A screw-in relief valve protects a truck pump, and this is its body. Depths run from the housing's rear face. A 22 mm bore between 44 and 58 deep parts delivery oil, at up to 220 bar, from the return gallery, 17 to 44 deep. An M36 x 2 thread lies from 4.2 to 17, under a 37.8 counterbore for a 33 x 3 O-ring. Inside, a poppet with a 120 degree cone, 13 mm at its widest, closes against a seat 41 deep; its 25.9 collar lies 14 to 19 deep. A 25 mm spring presses it with 1,310 N, to open at 138 bar and pass 200 l/min. Behind the spring, a 25.9 guide with a 28.2 flange must stop when the flange reaches 51.5 outside the face. An M30 x 1.5 cap closes the end 68 outside. Yearly need: 3,000.

The opening pressure fixes the seat: 1,310 N at 13.8 MPa needs 95 mm², which is an 11 bore. Its edge takes the poppet's blows, so the body is C45, turned from hexagon bar, with the seat induction-hardened and honed.

The nose is 21.96 across and carries an O-ring groove, 47.7 to 51 deep, inside the 22 bore. Behind the seat a 16 chamber opens through four 8 mm holes, 201 mm² in all, into the return gallery. A 4 mm cross hole further back vents the space round the poppet's stem.

A 26 bore guides collar, spring and guide. It ends in a step to 28.4 at 51.5, which stops the guide's flange, and a cone there leads the guide's seal in. The thinnest wall round this bore is 3.5, at the 33 necks beside the thread. A 46 hexagon takes the spanner and shuts the O-ring's counterbore.

The part in build123d (millimetres):

```python
"""Relief body."""

from math import radians, tan
from build123d import *

CORD_W = 3.3
CORD_DEPTH = 2
RELIEF_M = 36
RELIEF_AF = 46
RELIEF_L = 68
NOSE_D, NOSE_BORE, NOSE_Z, NOSE_GROOVE, WAIST_Z, THREAD_Z = 21.96, 22, -55, -51, -28, -17
RELIEF_NECK = 33
RELIEF_GLAND_L = 4.2
SEAT_D, SEAT_Z, CHAMBER_D, CROSS_D, CROSS_Z, SPRING_BORE, SPRING_FLOOR = 11, -41, 16, 8, -36, 26, -20
PLUG_M = 30
PLUG_THREAD = 11
VENT_D = 4
VENT_Z = -24
PLUG_CORE = 28.4
STEP_Z = 51.5
RELIEF_OUTSIDE = [(NOSE_D - 2, NOSE_Z), (NOSE_D, NOSE_Z + 2), (NOSE_D, WAIST_Z), (RELIEF_NECK, WAIST_Z + 6), (RELIEF_NECK, THREAD_Z), (RELIEF_M, THREAD_Z + 1.5), (RELIEF_M, 0)]
RELIEF_INSIDE = [(SPRING_BORE, SPRING_FLOOR), (SPRING_BORE, STEP_Z - 1.5), (SPRING_BORE + 1, STEP_Z), (PLUG_CORE, STEP_Z), (PLUG_CORE, RELIEF_L)]


def rod(d, start, end, places=((0, 0),), mode=Mode.ADD):
    with Locations(*[(x, y, (start + end) / 2) for x, y in places]):
        Cylinder(d / 2, abs(end - start), mode=mode)


def bore(d, start, end, places=((0, 0),)):
    rod(d, start, end, places, Mode.SUBTRACT)


def groove(root_d, start, width):
    add(Pos(0, 0, start) * (Solid.make_cylinder(root_d, width) - Solid.make_cylinder(root_d / 2, width)), mode=Mode.SUBTRACT)


def cross_hole(d, z, rotation=0):
    with Locations(Location((0, 0, z), (0, 0, rotation))):
        Cylinder(d / 2, 100, rotation=(0, 90, 0), mode=Mode.SUBTRACT)


def half_section(*points):
    """The section of a turned piece from its points (diameter, z)."""
    return Face(Wire.make_polygon([(d / 2, 0, z) for d, z in points]))


def hexagon_chamfer(af, z, way):
    """The points (diameter, z) of the 30 degree chamfer on a hexagon's end."""
    return [(af - 1, z), (af * 1.2, z + way * (af * 0.1 + 0.5) * tan(radians(30)))]


def hexagon(af, start, end):
    with BuildPart() as bar:
        with BuildSketch(Plane.XY.offset(start)):
            RegularPolygon(af / 2, 6, major_radius=False)
        extrude(amount=end - start)
        revolve(half_section((0, start), *hexagon_chamfer(af, start, 1), *hexagon_chamfer(af, end, -1)[::-1], (0, end)), Axis.Z, mode=Mode.INTERSECT)
    return bar.part


with BuildPart() as body:
    add(hexagon(RELIEF_AF, 0, RELIEF_L))
    revolve(half_section((0, NOSE_Z), *RELIEF_OUTSIDE, (0, 0)), Axis.Z)
    groove(NOSE_BORE - 2 * CORD_DEPTH, NOSE_GROOVE, CORD_W)
    groove(RELIEF_NECK, -RELIEF_GLAND_L, RELIEF_GLAND_L)
    bore(SEAT_D, NOSE_Z, 0)
    bore(CHAMBER_D, SEAT_Z, 0)
    revolve(half_section((0, SPRING_FLOOR), *RELIEF_INSIDE, (0, RELIEF_L)), Axis.Z, mode=Mode.SUBTRACT)
    bore(PLUG_M, RELIEF_L - PLUG_THREAD, RELIEF_L)
    for turn in (0, 90):
        cross_hole(CROSS_D, CROSS_Z, turn)
    cross_hole(VENT_D, VENT_Z)

result = body.part
```
